A vacuum pump on a panel lifter sits in a sheet-metal tray beside the frame, and this cover keeps dust, splashes and fingers out. Heights are from the tray's underside and distances from the frame's side. The tray is 188.5 mm long; its end walls rise to 119 mm, and its outer lip, 24 mm high, has its face at 115.5 mm. The lip holds two M4 nuts, 65 mm to either side of the middle and 12 mm up. On the frame side the tray ends in a tab whose top is at 84.5 mm. The pump reaches 112.5 mm. A hand rail passes 133 mm out. The cover must lift off upward for service. Yearly need: 400.

Because the tray is low on its outer side, the cover brings the outer wall with it. With two screws out it lifts off, and the pump is open from above and from the side.

It is one piece of 1.5 mm DC01, laser-cut, folded and powder coated. Over all it measures 193.5 x 117.5 x 122 mm, which clears the pump by 8 mm and the rail by 16 mm. The outer wall runs the full height and laps the tray's lip, where the screws go in. On the frame side a 37 mm wall stops 0.5 mm above the tab. Left open, that gap would let splashes in, because the wall stands over the tab's rounded bend, which slopes toward the pump. So a strip of soft closed-cell rubber, 10 mm high and 5 mm thick, is glued along the outside of this wall after coating. It reaches 1.5 mm below the wall's edge, 1 mm more than the gap, and so presses on the tab.

The ends need only 18 mm skirts. They overlap the tray's end walls by 15 mm from outside, so splashes run off. The cover's length of 193.5 mm leaves 1 mm at each end. At 192 mm there would be only 0.25 mm. Two coats of powder, about 0.08 mm each, take 0.16 mm of that, and folding errors can use up the rest, so the cover would jam or scrape off its paint. Across, the outer wall touches the lip, and the four coats on the faces that meet there and on the frame side take 0.32 mm. In a cover 117 mm wide, the frame-side wall would stand only 0.25 mm from the edges of the tray's end walls. So this wall stands 0.5 mm further toward the frame, which makes the cover 117.5 mm wide and leaves 0.43 mm for folding errors.   The short skirts are folded first, while the press brake still has room, and the two long walls afterwards. The corner reliefs leave a hole of about 3 x 3 mm at each of the four top corners, where water on the lid could run in. So these holes are welded shut and ground flush before coating.

The model, in CadQuery, shows the cover with its corners welded, but without the rubber strip.

```python
"""Pump cover. Drawn upside down, with its top on z = 0."""

import cadquery as cq

FRAME_TOP = 133
SHEET, SHEET_R, SEAM = 1.5, 1.5, 0.25
LIP_SCREW_Z = 12
PUMP_BOX_Z, PUMP_BOX_W, PUMP_BOX_H, SKIRT = 50, 117, 122, 18
COVER_L, COVER_BACK = 193.5, -0.5  # leave room for paint and folding errors: 1 mm at each end, 0.75 mm on the frame side
PUMP_LID_SCREW_Y = 65

FOOT = SHEET + SHEET_R + 1  # top of the corner reliefs
TAB_Z = FRAME_TOP - PUMP_BOX_Z

COVER_W, COVER_Y = PUMP_BOX_W - COVER_BACK, (PUMP_BOX_W + COVER_BACK) / 2  # width and middle


def lid_block(inset, r):
    """The lid as a full block, as high as the corner reliefs; r rounds the edges of its top."""
    return (
        cq.Workplane("XY", origin=(0, COVER_Y, inset))
        .box(COVER_L - 2 * inset, COVER_W - 2 * inset, FOOT - inset, centered=(True, True, False))
        .faces("<Z")
        .edges()
        .fillet(r)
    )


def long_wall(y, top):
    """A wall along x, from the corner reliefs up to top; y is its low side."""
    return cq.Workplane("XY", origin=(0, y, FOOT)).box(
        COVER_L - 2 * (SHEET + SEAM), SHEET, top - FOOT, centered=(True, False, False)
    )


# The welds close the four corner reliefs and are ground flush.
lid = lid_block(0, SHEET + SHEET_R).cut(lid_block(SHEET, SHEET_R))

# The rubber strip, glued along the outside of the frame-side wall after coating, isn't drawn.
side_walls = (
    cq.Workplane("XY", origin=(0, COVER_Y, FOOT))
    .pushPoints([(x * (COVER_L - SHEET) / 2, 0) for x in (1, -1)])
    .box(SHEET, COVER_W - 2 * SEAM, SKIRT - FOOT, centered=(True, True, False))
)
screw_holes = (
    cq.Workplane("XZ", origin=(0, PUMP_BOX_W, PUMP_BOX_H - LIP_SCREW_Z))
    .pushPoints([(x * PUMP_LID_SCREW_Y, 0) for x in (1, -1)])
    .circle(4.5 / 2)
    .extrude(2 * SHEET, both=True)
)
cover = (
    lid.union(long_wall(PUMP_BOX_W - SHEET, PUMP_BOX_H))
    .union(long_wall(COVER_BACK, PUMP_BOX_H - TAB_Z - 2))
    .union(side_walls)
    .cut(screw_holes)
)

result = cover
```
